This small shaft takes the drive from a belt pulley to the wave generator of a robot's wrist reducer. Stations in mm outward from the forearm's middle.
- Generator: 8 mm bore with a flat 3.5 from the axis, open from station 38 to 44; an M4 thread lies behind it.
- Two sealed ball bearings, 15 × 28 × 7, at 56 to 63 and 71 to 78.
- Pulley: 12 mm bore, 78 to 93, for a 4 mm key 10 long.
- One M4 screw, entered from the pulley's end under a washer, must draw pulley, shaft and generator together.
- Peak torque 1.2 N m at 3,500 rpm; belt pull about 100 N at station 89.
- Greased at the inner end, dry at the pulley.
- 1,500 a year.

One long screw has to clamp everything, so the shaft is a tube: 54.5 mm long, with a 4.5 mm hole drilled from both ends. It is turned from C45, and the flat and key slot are milled. The bearings' own seals hold the grease back outside the shaft, but the hole gives it a second way to the pulley, along the screw. The screw therefore goes in with thread locker, which fills its thread in the generator. Both threads are degreased first, since the locker doesn't hold on grease, and a medium-strength grade lets the screw out again with a hand key.

A 17.5 mm collar between the bearings spaces their inner rings, which sit on 15.01 mm journals. The outer journal stops 0.5 mm short of its bearing's face, so the pulley is pressed against the ring and not against the shaft. The shaft also ends 0.5 mm inside the pulley, so the washer bears on the pulley.

The inner end steps down to 8 mm with one flat. The thinnest walls are there and under the 2.5 mm deep key slot, 1.25 mm in both places. As a plain tube the 8 mm end carries 1.2 N m at 13 MPa, which leaves ample margin for the flat.

The key slot runs out of the end, so the pulley slides on over its key.

The model, in build123d:

```python
"""B input shaft."""

import math
from typing import NamedTuple
from build123d import *

CUT = Mode.SUBTRACT
LEAD = 0.5  # lead-in chamfer of seats, spigots and shaft ends
BREAK = 0.5


def facing(way, x=0, y=0, z=0):
    """A frame at x, y, z whose z points the named way."""
    normal = [(-1 if way[0] == "-" else 1) * (way[1] == k) for k in "XYZ"]
    return Plane((x, y, z), x_dir=(0, 1, 0) if way[1] == "X" else (1, 0, 0), z_dir=normal).location


def up(z):
    return facing("+Z", z=z)


def down(z):
    return facing("-Z", z=z)


def polar(r, angle):
    return r * math.cos(math.radians(angle)), r * math.sin(math.radians(angle))


def oblong(u0, u1, v0, v1, r=0):
    return [(u0, v0, r), (u1, v0, r), (u1, v1, r), (u0, v1, r)]


class Holes(NamedTuple):
    """Equal holes in a face. kind: drill (through), blind, tap, ream, sink (flat floor) or countersink (the mouth of a hole made before)."""
    face: Location
    spots: list
    d: float
    depth: float
    kind: str = "drill"

    def on(self, frame):
        return self._replace(face=frame * self.face)

    def entry(self, below=0, width=BREAK):
        """Countersinks where they enter the metal, so far below the face."""
        return Holes(self.face * up(-below), self.spots, self.d, width, "countersink")

    def exit(self, below):
        return Holes(self.face * down(-below), [(u, -v) for u, v in self.spots], self.d, BREAK, "countersink")


class Seat(NamedTuple):
    """A stepped bore: (diameter, depth from the face), widest first."""
    face: Location
    steps: list
    lead_in: float = LEAD


class Bolts(NamedTuple):
    """A screwed joint. The face is that of the tapped piece; the heads bear grip above it."""
    face: Location
    spots: list
    m: int
    length: int
    grip: float

    def on(self, frame):
        return self._replace(face=frame * self.face)

    def tapped(self, depth=None):
        return Holes(self.face, self.spots, self.m, depth or math.ceil(self.length - self.grip + 1.5 * PITCH[self.m]), "tap")

    def clear(self):
        return Holes(self.face * Pos(Z=self.grip), self.spots, CLEARANCE[self.m], self.grip)

    def sunk(self, thickness):
        return Holes(self.face * Pos(Z=thickness), self.spots, COUNTERBORE[self.m], thickness - self.grip, "sink")


class Tick(NamedTuple):
    """An engraved V line. Its bottom starts at the face's origin and runs along its x."""
    face: Location
    length: float


class Break(NamedTuple):
    """A chamfer round a flat face, on the edges whose middle lies above this z of the piece."""
    face: Location
    width: float = BREAK
    above: float = -math.inf

    def outline(self, skin):
        plane = Plane(self.face)
        return max((f for f in skin.filter_by(plane) if plane.contains(f.center(), 0.001)), key=lambda f: f.area).outer_wire()

    def takes(self, edge):
        return (edge @ 0.5).Z > self.above


class Ring(NamedTuple):
    """A bearing, seal or collar, and where it starts along its axis."""
    bore: float
    d: float
    width: float
    at: float

    @property
    def end(self):
        return self.at + self.width


PITCH = {3: 0.5, 4: 0.7, 5: 0.8, 6: 1, 8: 1.25, 10: 1.5, 12: 1.75, 16: 2}
CLEARANCE = {3: 3.4, 4: 4.5, 5: 5.5, 6: 6.6, 8: 9, 10: 11, 12: 13.5, 16: 18}
COUNTERBORE = {4: 8, 5: 10, 6: 11, 8: 15}
KEY = {4: (4, 2.5, 1.8), 5: (5, 3, 2.3), 8: (7, 4, 3.3)}  # DIN 6885, by width: height, depth in the shaft, depth in the hub
DRILL_POINT = 140
SMALL_SHAFT = 8
SMALL_FLAT = 3.5
PULLEY_END = 93
PULLEY_SHAFT, PULLEY_KEY = 12, (4, 12)  # its slot, which runs out of the shaft's end
END_WASHER = Ring(4.5, 18, 1.5, PULLEY_END)
END_BOLT = Bolts(up(END_WASHER.at - 0.5), [(0, 0)], 4, 10, END_WASHER.width + 0.5)
B_INPUT_BEARINGS = [Ring(15, 28, 7, 56), Ring(15, 28, 7, 71)]  # both sealed
B_SHAFT_END = 38
B_GENERATOR_HUB = Ring(SMALL_SHAFT, 14, 13, 31)
B_DRAW_BOLT = Bolts(up(B_SHAFT_END), [(0, 0)], 4, 60, END_WASHER.end - B_SHAFT_END)  # clamps pulley, hollow shaft and wave generator; thread locker keeps the grease out of the bore


def rounded(corners):
    """A face through corners (u, v) or (u, v, radius)."""
    points, ends = [Vector(*c[:2]) for c in corners], []
    for k, corner in enumerate(corners):
        here, r = points[k], corner[2] if len(corner) > 2 else 0
        a, b = (points[k - 1] - here).normalized(), (points[(k + 1) % len(points)] - here).normalized()
        half = math.radians(a.get_angle(b)) / 2
        back = r / math.tan(half)
        ends.append([here + a * back, here + (a + b).normalized() * (r / math.sin(half) - r), here + b * back] if r else [here])
    return closed(ends)


def closed(stretches):
    """A face of three-point arcs and single points, joined by lines."""
    edges = []
    for this, following in zip(stretches, stretches[1:] + stretches[:1]):
        if len(this) == 3:
            edges.append(Edge.make_three_point_arc(*this))
        if (Vector(this[-1]) - Vector(following[0])).length > 1e-6:
            edges.append(Edge.make_line(this[-1], following[0]))
    return Face(Wire(edges))


def tangent_angle(a, b):
    """The direction of the outward normal of the tangent from circle a to circle b."""
    du, dv = b[0] - a[0], b[1] - a[1]
    return math.degrees(math.atan2(dv, du) - math.acos((a[2] - b[2]) / math.hypot(du, dv)))


def wrapped(circles, inset=0):
    """The face inside a band laid anticlockwise round circles (u, v, radius); a negative radius is a hollow."""
    arcs = []
    for k, (u, v, r) in enumerate(circles):
        start, end = tangent_angle(circles[k - 1], circles[k]), tangent_angle(circles[k], circles[(k + 1) % len(circles)])
        turn = (end - start) % 360 if r > 0 else -((start - end) % 360)
        arcs.append([Vector(u, v) + polar(r - inset, start + turn * t) for t in (0, 0.5, 1)])
    return closed(arcs)


def prism(shape, start, end, frame=Location(), edge=0, mode=Mode.ADD):
    """Extrudes an outline along the frame's z. edge: the radius round both ends, or (start, end)."""
    face = rounded(shape) if isinstance(shape, list) else shape
    solid = extrude(Pos(Z=start) * face, end - start, dir=(0, 0, 1), mode=Mode.PRIVATE).solid()
    for level, r in zip((start, end), edge if isinstance(edge, tuple) else (edge, edge)):
        if r:
            solid = solid.fillet(r, solid.edges().filter_by_position(Axis.Z, level - 0.001, level + 0.001))
    add(frame * solid, mode=mode)


def chamfered(profile):
    """(radius, z) of a profile of (diameter, z) or (diameter, z, chamfer)."""
    points, out = [Vector(p[0] / 2, p[1]) for p in profile], []
    for k, here in enumerate(points):
        neighbours = (points[k - 1], points[(k + 1) % len(points)])
        out += [here + (n - here).normalized() * profile[k][2] for n in neighbours] if len(profile[k]) > 2 else [here]
    return [(p.X, p.Y) for p in out]


def turned(profile, frame=Location(), mode=Mode.ADD):
    """Revolves a profile about the frame's z."""
    add(frame * revolve(Plane.XZ * rounded(chamfered(profile)), Axis.Z, mode=Mode.PRIVATE), mode=mode)


def pilot(holes):
    """Diameter and depth of the drill that makes a blind hole, or goes before a tap, reamer or countersink."""
    if holes.kind == "blind":
        return holes.d, holes.depth
    if holes.kind == "tap":
        return round(holes.d - PITCH[holes.d] + 0.01, 1), holes.depth + 2 * PITCH[holes.d]
    return round(holes.d - (0.2 if holes.d <= 13 else 0.5), 1), holes.depth + 1


def machine(features):
    """Cuts chamfers, ticks, seats and holes."""
    for f in features.values():
        if isinstance(f, Break):
            chamfer(f.outline(faces()).edges().filter_by(f.takes), f.width)
            continue
        if isinstance(f, Tick):
            flank = Plane.YZ * rounded([(0, 0), (2, 2), (0, 2)])
            ends = [Pos(X=x) * Solid.revolve(Rot(Z=turn) * flank, 180, Axis.Z) for x, turn in ((0, 0), (f.length, 180))]
            add(f.face * (Solid.extrude(Plane.YZ * rounded([(0, 0), (2, 2), (-2, 2)]), (f.length, 0, 0)) + ends), mode=CUT)
            continue
        if isinstance(f, Seat):
            profile, level = ([(0, 0), (f.steps[0][0] + 2 * f.lead_in, 0)], f.lead_in) if f.lead_in else ([(0, 0)], 0)
            for d, depth in f.steps:
                profile, level = profile + [(d, -level), (d, -depth)], depth
            turned(profile + [(0, -level)], f.face, CUT)
            continue
        profile = [(0, 0), (f.d / 2, 0), (f.d / 2, -f.depth), (0, -f.depth)]
        if f.kind == "countersink":
            profile[1] = (f.d / 2 + f.depth, 0)
        if f.kind in ("blind", "tap", "ream"):
            d, depth = pilot(f)
            profile[3:] = [(d / 2, -f.depth), (d / 2, -depth)] * (d < f.d) + [(0, -depth - d / 2 / math.tan(math.radians(DRILL_POINT / 2)))]
        tool = Solid.revolve(Plane.XZ * rounded(profile), 360, Axis.Z)
        add([f.face * Pos(*spot) * tool for spot in f.spots], mode=CUT)


def key_outline(key, middle):
    """A round-ended key (width, length), seen along x."""
    width, length = key
    return wrapped([(0, middle + way * (length - width) / 2, width / 2) for way in (1, -1)])


def key_slot(shaft, key, middle):
    prism(key_outline(key, middle), shaft / 2 - KEY[key[0]][1], shaft, facing("+X"), mode=CUT)


def flat(start, end):
    """The driving flat of an 8 mm shaft."""
    prism(oblong(SMALL_FLAT, SMALL_SHAFT, -SMALL_SHAFT / 2, SMALL_SHAFT / 2), start, end, mode=CUT)


def seat_for(bore):
    """k5 under a bearing's inner ring."""
    return bore + 0.01


B_NEAR, B_FAR = B_INPUT_BEARINGS
SHAFT_END = END_BOLT.face.position.Z
PULLEY_KEY_AT = SHAFT_END - (PULLEY_KEY[1] - PULLEY_KEY[0]) / 2


def pulley_seat(bearing):
    """The shoulder stops short of the bearing's face, so that the pulley is clamped against its inner ring."""
    return [(seat_for(bearing.bore), bearing.end - 0.5, 0.3), (PULLEY_SHAFT, bearing.end - 0.5), (PULLEY_SHAFT, SHAFT_END, LEAD)]


FLATTED_D, B_SHAFT_BORE = SMALL_SHAFT - 0.02, CLEARANCE[B_DRAW_BOLT.m]
B_SHAFT_PROFILE = [(B_SHAFT_BORE, B_SHAFT_END), (FLATTED_D, B_SHAFT_END, LEAD), (FLATTED_D, B_NEAR.at), (seat_for(B_NEAR.bore), B_NEAR.at, LEAD), (seat_for(B_NEAR.bore), B_NEAR.end), (17.5, B_NEAR.end),
                   (17.5, B_FAR.at), (seat_for(B_FAR.bore), B_FAR.at), *pulley_seat(B_FAR), (B_SHAFT_BORE, SHAFT_END)]
B_SHAFT_FLAT = (B_SHAFT_END, B_GENERATOR_HUB.end + 1)
profile = B_SHAFT_PROFILE
flats = flat
span = B_SHAFT_FLAT
cuts = {}

with BuildPart() as shaft:
    turned(profile)
    flats(*span)
    key_slot(PULLEY_SHAFT, PULLEY_KEY, PULLEY_KEY_AT)
    machine(cuts)

result = shaft.part
```
